A derailleur turns on two pivots. In each, a 7 mm steel shaft carries a sheet-metal knuckle, and this part is the bearing between them. One million a year, two in each derailleur.

Distances run along the shaft from the mounting plate's face.

- The shaft's collar ends at 3.4 and its retaining ring starts at 31.8. The bearing should use this length, with about 0.1 mm of play at each end.
- The knuckle's floor is 1.6 mm thick, from 29.4 to 31. The bearing must be fixed in it for good and is put in from the inside.
- A torsion spring surrounds the bearing; allow it a clear bore of 12 mm up to 26.
- A 50 N knock, 80 mm from the shaft, tries to tilt the knuckle.
- Slow swinging only, greased once, some water.
- The knuckle should not wobble noticeably at 80 mm.

Wobble decides the length. The bush fills the shaft from 3.5 to 31.7, so its 7.1 mm bore lets the knuckle shift by only 0.1 × 80 / 28.2 = 0.3 mm at 80 mm.

The knock gives 4 N m, which the bore takes as a couple of about 142 N at each end. Where the slim part meets the cone, 23 mm from the foot, that bends the 8.8 mm tube to about 85 MPa, which is easy for C10C. The slim outside also leaves the spring its room.

Near the floor the bush widens over a cone to a 12 mm shoulder, which seats against the floor's inside. A 10 mm neck passes through, and its end is rolled over to a 12 mm rim, 0.7 mm thick. So the floor is gripped between two 12 mm rings.

Rolling needs soft steel, and slow greased motion doesn't need a hard or porous one. The bush is cold-headed, pierced and zinc plated.

The part in OpenSCAD (millimetres):

```openscad
// Pivot bush.

$fn = 96;

BORE_D = 7.1;
BUSH_D = 8.8;
BUSH_NECK = 10;
BUSH_FLANGE = 12;
BUSH_RIM = 0.7;
BUSH_FOOT = 3.5;
RIM_FILLET = 0.3;
KNUCKLE_T = 1.6;
FLOOR = 31;
eps = 0.01;

// The bush's outside from its foot to the neck in the knuckle's floor.
function bush_wall() =
    let (seat = FLOOR - KNUCKLE_T, shoulder = BUSH_FLANGE / 2)
    [
        [BUSH_D / 2, BUSH_FOOT],
        [BUSH_D / 2, seat - 3],
        [shoulder, seat - 1],
        [shoulder, seat],
        [BUSH_NECK / 2, seat]
    ];

// A quarter round for an upper outer corner at (x, y).
function rounded_corner(x, y, r) =
    [for (a = [0 : 7.5 : 90]) [x - r + r * cos(a), y - r + r * sin(a)]];

module bush() {
    rim = BUSH_FLANGE / 2;
    top = FLOOR + BUSH_RIM;

    difference() {
        rotate_extrude()
            polygon(concat(
                [[0, BUSH_FOOT]],
                bush_wall(),
                [[BUSH_NECK / 2, FLOOR], [rim, FLOOR]],
                rounded_corner(rim, top, RIM_FILLET),
                [[0, top]]
            ));
        translate([0, 0, BUSH_FOOT - eps])
            cylinder(d = BORE_D, h = top - BUSH_FOOT + 2 * eps);
    }
}

bush();
```
